- Function: one of three contacts on a motor's commutator; it takes current from the brushes and passes it to the winding.
- Carrier: a moulded insulating drum, 7.6 mm across, with a 3.33 mm bore. Its rear face is the datum; it is full size up to 12.1 mm.
- Brushes: two, opposite each other, 3.5 mm wide round the drum and 4 mm along it, centred 4.05 mm from the datum. No contact may touch both at once.
- Winding: 0.7 mm copper wire, arriving from both sides at 11.75 mm from the datum, 4.15 mm from the axis. The winder must be able to loop it on without a stop.
- Current: 8 A running, 84 A for one second.
- Speed: 20,000 rpm, with nothing allowed to lift.
- Quantity: 600,000 a year.

Copper carries the current and, left soft, takes tight bends. The segment is stamped from 0.5 mm strip and formed to the drum's 3.8 mm radius.

Each brush covers 55° of the drum, which leaves 125° between them. A segment of 110° can't reach both, and three of them leave 10° gaps. The running face is 8.6 mm long, enough for the 4 mm brush with room beyond it for the wire.

At 20,000 rpm a segment of about 0.3 g pulls outwards with some 5 N. Two claws at each end, 0.8 mm wide, curl inwards so that the moulding closes over them. They stop 2.4 mm from the axis, with 0.7 mm of insulation left to the bore.

Between the front claws a 1.4 mm tongue rises and folds outwards into a hook. It stays open for winding, then closes round the wire with a 0.7 mm gap that matches the bare copper.

The part in FreeCAD (millimetres):

```python
"""Segment. Z runs along the shaft; the drum's rear face, the brief's datum, lies at Z = 2.15."""

from math import asin, cos, radians, sin
import FreeCAD as App
import Part
from FreeCAD import Vector

MAGNET_Z = 18
CORE_Z = MAGNET_Z + 2
COPPER_D = 0.7
COMM_D, SEGMENT_T, SEGMENT_ARC, SEGMENT_Z, SEGMENT_L = 7.6, 0.5, 110, 3.8, 8.6
COMM_R, SLEEVE_R, SHOULDER_Z = COMM_D / 2, COMM_D / 2 - SEGMENT_T, SEGMENT_Z + SEGMENT_L
CLAW_PITCH, CLAW_W, CLAW_L, CLAW_R, CLAW_SPAN = 3, 0.8, 1.2, 4.5, 4.6  # two claws at each end of a segment curl into the phenolic
HOOK_Z, HOOK_W, HOOK_R, HOOK_L = 13.9, 1.4, COPPER_D / 2, 1.2  # closed on the bare copper

MIDDLE = Vector(0, 0, SEGMENT_Z + SEGMENT_L / 2)


def sector(radius, height, arc):
    """A wedge about the X axis, with its edge on the shaft's axis."""
    x, y = radius * cos(radians(arc / 2)), radius * sin(radians(arc / 2))
    wire = Part.makePolygon([Vector(0, 0, 0), Vector(x, -y, 0), Vector(x, y, 0), Vector(0, 0, 0)])
    return Part.Face(wire).extrude(Vector(0, 0, height))


def hook():
    bend_x, outer_r = COMM_R + HOOK_R, HOOK_R + SEGMENT_T
    y = -HOOK_W / 2
    inner_foot = Vector(SLEEVE_R, y, SHOULDER_Z)
    outer_start = Vector(SLEEVE_R, y, HOOK_Z)
    outer_end = Vector(bend_x + outer_r, y, HOOK_Z)
    outer_tip = Vector(bend_x + outer_r, y, HOOK_Z - HOOK_L)
    inner_tip = Vector(bend_x + HOOK_R, y, HOOK_Z - HOOK_L)
    inner_start = Vector(bend_x + HOOK_R, y, HOOK_Z)
    inner_end = Vector(COMM_R, y, HOOK_Z)
    outer_foot = Vector(COMM_R, y, SHOULDER_Z)
    wire = Part.Wire([
        Part.LineSegment(inner_foot, outer_start).toShape(),
        Part.Arc(outer_start, Vector(bend_x, y, HOOK_Z + outer_r), outer_end).toShape(),
        Part.LineSegment(outer_end, outer_tip).toShape(),
        Part.LineSegment(outer_tip, inner_tip).toShape(),
        Part.LineSegment(inner_tip, inner_start).toShape(),
        Part.Arc(inner_start, Vector(bend_x, y, HOOK_Z + HOOK_R), inner_end).toShape(),
        Part.LineSegment(inner_end, outer_foot).toShape(),
        Part.LineSegment(outer_foot, inner_foot).toShape(),
    ])
    return Part.Face(wire).extrude(Vector(0, HOOK_W, 0))


def claw_form(r):
    """All that lies under the segment's inside or outside, which curl inward at both ends."""
    end_r = CLAW_R - COMM_R + r
    angle = asin(r / end_r)
    top = CLAW_SPAN / 2 + end_r
    mid_x, mid_z = end_r * sin(angle / 2), CLAW_SPAN / 2 + end_r * cos(angle / 2)
    side_z = CLAW_SPAN / 2 + end_r * cos(angle)
    wire = Part.Wire([
        Part.Arc(Vector(0, 0, -top), Vector(-mid_x, 0, -mid_z), Vector(-r, 0, -side_z)).toShape(),
        Part.LineSegment(Vector(-r, 0, -side_z), Vector(-r, 0, side_z)).toShape(),
        Part.Arc(Vector(-r, 0, side_z), Vector(-mid_x, 0, mid_z), Vector(0, 0, top)).toShape(),
        Part.LineSegment(Vector(0, 0, top), Vector(0, 0, -top)).toShape(),
    ])
    form = Part.Face(wire).revolve(Vector(0, 0, 0), Vector(0, 0, 1), 360)
    return form.translated(MIDDLE)


body = Part.makeBox(COMM_D, COMM_D, SEGMENT_L, Vector(0, -COMM_D / 2, SEGMENT_Z))
claws = [
    Part.makeBox(COMM_D, CLAW_W, SEGMENT_L + 2 * CLAW_L, Vector(0, y - CLAW_W / 2, SEGMENT_Z - CLAW_L))
    for y in (-CLAW_PITCH / 2, CLAW_PITCH / 2)
]
outline = body.multiFuse(claws).removeSplitter()

segment = (
    claw_form(COMM_R)
    .cut(claw_form(SLEEVE_R))
    .common(sector(COMM_D, CORE_Z, SEGMENT_ARC))
    .common(outline)
    .fuse(hook())
    .removeSplitter()
)

result = segment
Part.show(result)
```
